A crank's hub sits midway between two 6901 ball bearings on a 12 mm shaft. On each side something has to keep hub and bearing apart while an end screw clamps the whole row.

- The hub's face is 13 mm from the middle and the bearing's inner ring starts at 24.5 mm.
- The inner ring is 15.8 mm across. The shield beyond it must not be touched.
- The hub is aluminium; its 12 mm bore has a 0.3 mm lead-in, a 4 mm keyway and a 1 mm slit.
- On one side the part passes through a stationary spring washer with a 19.5 mm bore.
- Clamping force is 4 kN, and the faces help to carry the crank's torque by friction.
- Six pieces, for the one machine built each year.

The two faces fix the length at 24.5 − 13 = 11.5 mm. The outside is 15.5 mm, just inside the 15.8 mm inner ring, so the sleeve presses on the ring and never on the shield. It also turns 2 mm clear of the spring washer all round.

The bore is 12.2 mm. The sleeve only stands between faces, so it needs no close fit on the shaft and slides on freely.

With the hub's lead-in, keyway and slit taken off, about 57 mm² of face is left. Under 4 kN that is 70 MPa, well within both stainless steel and the aluminium hub. I turn it from 303 bar and grind the ends, because faces out of parallel would bend the clamped shaft.

The part in build123d (millimetres):

```python
"""Shaft sleeve. Z is the shaft's axis; z = 0 is the end on the hub's face, 13 mm from the hub's middle."""

from build123d import *

SLEEVE_PLAY = 0.2  # in spacers, which only stand between faces
B6901 = (12, 24, 6, 15.8, 21.5)
PILLOW_X = 20.5
PILLOW_T = 10
SHAFT_D = 12
SHAFT_COLLAR_D = 15.5
HUB_L = 26
SHAFT_HALF = PILLOW_X + PILLOW_T
SLEEVE_L = SHAFT_HALF - B6901[2] - HUB_L / 2
UP = (Align.CENTER, Align.CENTER, Align.MIN)
outside = SHAFT_COLLAR_D
inside = SHAFT_D + SLEEVE_PLAY
length = SLEEVE_L
edge = 0

with BuildPart() as part:
    Cylinder(outside / 2, length, align=UP)
    Hole(inside / 2)
    if edge:
        chamfer(part.edges().filter_by(GeomType.CIRCLE).group_by(SortBy.RADIUS)[0], edge)

result = part.part
```
